- This is the handle on the lid of a ham press; 50,000 are needed a year. It also carries a dial thermometer.
- Datum: the lid's axis and its flat top, which is 1 mm stainless sheet. The flat begins 25.4 mm from the axis and runs to about 56 mm. Inside it is a round dish, 6 mm deep.
- The thermometer's stem, 3.8 mm thick, runs down the axis through a 4.2 mm hole in the dish's floor. The handle must guide it a second time, higher up.
- The thermometer's nut, 10 mm across flats, rests on the handle at 20.3 mm above the flat. That height sets how deep the point reaches.
- Fingers need 25 mm of height above the dish's floor.
- Loads: 62 N down when the lid is shut, by palm or thumb; 20 N up when the full press is carried; 4 N·m about the axis when it is twisted.
- Steam, salt and dishwasher. It must never come off the lid.

A bent strip gives a grip and a high guide for the stem in one piece. I make it of 304 stainless, 14 × 1.2 mm, in a progressive die, and spot weld it to the lid.

The top is flat for 14 mm, so the nut lies square, then falls away at 1.5° to each side. The hole is 4.2 mm, 0.4 mm over the stem. The underside is 19.1 mm above the lid's flat, and the dish brings the finger room to 25 mm.

The legs measure 51.5 mm outside and the feet 70 mm. Each foot has nearly 7 mm of flat beyond its bend, room for a 4 mm weld spot at 31.5 mm from the axis. Every bend has a 2.5 mm inside radius. That is over twice the thickness, so the die must overbend against springback.

A thumb pushing 62 N at the hole gives about 190 MPa, close to yield; a palm gives about half or less. The thumb's push and the 4 N·m twist are to be tested.

The part in CadQuery (millimetres):

```python
"""Bridge."""

from math import cos, radians, sin, tan
import cadquery as cq

BRIDGE_L, BRIDGE_SPAN, BRIDGE_H, BRIDGE_W = 70, 51.5, 20.3, 14
BRIDGE_T = 1.2
BRIDGE_R, FOOT_CORNER_R = 2.5, 1
SEAT_L, CROWN_ANGLE = 14, 1.5  # the top falls away from the thermometer's seat
SPOT_PITCH, SPOT_D, SPOT_DEPTH = 63, 4, 0.1  # dents that the spot welder leaves
GUIDE_D = 4.2  # in bridge and lid, for the standard 3.8 (0.15 inch) stem of a pocket thermometer


def on_bend(center, radius, angle):
    """Point on a bend, at an angle in degrees from its crest towards the foot."""
    return center[0] + radius * sin(radians(angle)), center[1] + radius * cos(radians(angle))


leg, top = BRIDGE_SPAN / 2 - BRIDGE_T, BRIDGE_H - BRIDGE_T
crown = radians(CROWN_ANGLE)
outer_r = BRIDGE_R + BRIDGE_T

# centres of the bends at the seat's end and at the top of the leg
seat_bend = (SEAT_L / 2 - BRIDGE_R * tan(crown / 2), top - BRIDGE_R)
leg_bend = (
    leg - BRIDGE_R,
    top - (leg - BRIDGE_R - SEAT_L / 2) * tan(crown) - BRIDGE_R / cos(crown),
)
foot_x = leg + outer_r  # where the flat of the foot begins

half = (
    cq.Workplane("XZ")
    # underside, from the middle to the foot
    .moveTo(0, top)
    .lineTo(*on_bend(seat_bend, BRIDGE_R, 0))
    .tangentArcPoint(on_bend(seat_bend, BRIDGE_R, CROWN_ANGLE), relative=False)
    .lineTo(*on_bend(leg_bend, BRIDGE_R, CROWN_ANGLE))
    .tangentArcPoint(on_bend(leg_bend, BRIDGE_R, 90), relative=False)
    .lineTo(leg, outer_r)
    .tangentArcPoint((foot_x, 0), relative=False)
    .lineTo(BRIDGE_L / 2, 0)
    # upper side, back to the middle
    .lineTo(BRIDGE_L / 2, BRIDGE_T)
    .lineTo(foot_x, BRIDGE_T)
    .tangentArcPoint((leg + BRIDGE_T, outer_r), relative=False)
    .lineTo(*on_bend(leg_bend, outer_r, 90))
    .tangentArcPoint(on_bend(leg_bend, outer_r, CROWN_ANGLE), relative=False)
    .lineTo(*on_bend(seat_bend, outer_r, CROWN_ANGLE))
    .tangentArcPoint(on_bend(seat_bend, outer_r, 0), relative=False)
    .lineTo(0, BRIDGE_H)
    .close()
    .extrude(BRIDGE_W / 2, both=True)
    .edges("|Z and >X")
    .fillet(FOOT_CORNER_R)
)

spot = (
    cq.Workplane("XY", origin=(SPOT_PITCH / 2, 0, BRIDGE_T - SPOT_DEPTH))
    .circle(SPOT_D / 2)
    .extrude(2 * SPOT_DEPTH)
)
guide = cq.Workplane("XY").circle(GUIDE_D / 2).extrude(BRIDGE_H + 1)

result = half.cut(spot).mirror("YZ", union=True).cut(guide)
```
